Each end of a fuse link has a knife that plugs into spring contacts and brings 100 A inside. Datum: the knife's lower edge, at the end face of the ceramic body.

**Outside:** a 6 x 15 mm standard section, ending 17.75 mm from the face. It enters the contacts lower edge first, and they press about 95 N on each side. A gasket and plate, 2.9 mm together, slide over it and must clamp it to the body, whose end face has a recess 2 mm deep to take a foot.

**Inside:** a 12 mm wide strip is welded on, 5.5 to 17.5 mm up. The strip with both knives passes through the body's chamber, held 6 mm high, then drops. The chamber is 9 mm wide from 2.5 to 9 mm up, widens to 15 mm at 14.5 mm up and ends at 25 mm. A 2.9 mm screw sits 6.5 mm to one side, 1 mm up.

Arc pressure must not blow sand out around the knife. 200,000 a year.

The knife needs a foot that is wider than its slot but still passes through the chamber. I give it a flange 2 mm thick: a 20 mm disc trimmed to 14 mm wide, which goes through the 15 mm part when held high. After the drop it lies in the recess, which follows its outline with 0.25 mm of play, rests on the walls of the narrower part and covers the slot all round. Its lower edges taper to 3 mm, which keeps it off the screw. Its inner face is flat for the weld.

The lowest 5 mm of the knife narrows from 6 to 2.4 mm, so it opens the contacts by itself. The back has 2 mm radii. About 79 mm² of copper carries 1.3 A/mm².

Pure copper conducts well and is easily formed cold. One blow sizes the knife from rod, the next upsets the flange, which is then trimmed. Milling the shape from a 14 x 20 mm bar would waste about two thirds of the copper. Tin plating keeps the contact faces from oxidising.

The model, in FreeCAD:

```python
"""Blade. Plate and gasket clamp the flange in the body's recess. Origin: on the lower edge, in the face that bears on the gasket."""

import FreeCAD as App
import Part
from FreeCAD import Vector

OVER_BLADES, BLADE_T, BLADE_H, BLADE_Z = 78.5, 6, 15, 35  # NH00 fuse blades
EDGE_T, TAPER_H, BACK_R = 2.4, 5, 2
LUG_GAP = 45
GASKET_T = 1  # the plate screws squeeze it by about a tenth, which is not drawn
FLANGE_D, FLANGE_W, FLANGE_T, FLANGE_Z, TOE_W = 20, 14, 2, 43.5, 3  # the blade's foot
BODY_L = LUG_GAP - 2 * GASKET_T
KNIFE_L = (OVER_BLADES - BODY_L) / 2


def symmetric(*half):
    return [*half, *[(-x, y) for x, y in reversed(half)]]


BLADE_CORNERS = symmetric((EDGE_T / 2, 0), (BLADE_T / 2, TAPER_H), (BLADE_T / 2, BLADE_H))
FLANGE_CORNERS = symmetric((TOE_W / 2, -FLANGE_D / 2), (FLANGE_W / 2, 0), (FLANGE_W / 2, FLANGE_D))


def prism(corners, length):
    points = [Vector(x, y, 0) for x, y in corners]
    return Part.Face(Part.makePolygon(points + points[:1])).extrude(Vector(0, 0, length))


def long_edges(shape, y):
    """The knife's lengthwise edges at height y."""
    return [
        e for e in shape.Edges
        if abs(e.CenterOfMass.y - y) < 1e-3 and abs(e.CenterOfMass.z - KNIFE_L / 2) < 1e-3
    ]


# Round back and tapered lower edge. Origin: middle of that edge.
knife = prism(BLADE_CORNERS, KNIFE_L)
knife = knife.makeFillet(BACK_R, long_edges(knife, BLADE_H))
knife = knife.makeFillet(EDGE_T / 2, long_edges(knife, 0))

# A trimmed disc that covers the blade's slot all round and misses the lower screw. Origin: its centre.
flange = prism(FLANGE_CORNERS, FLANGE_T).common(Part.makeCylinder(FLANGE_D / 2, FLANGE_T))
flange.translate(Vector(0, FLANGE_Z - BLADE_Z, -FLANGE_T))

# Stand the part up: length along x, thickness along y, height along z
blade = knife.fuse(flange).removeSplitter()
result = blade.rotated(Vector(0, 0, 0), Vector(1, 1, 1), 120)
Part.show(result)
```
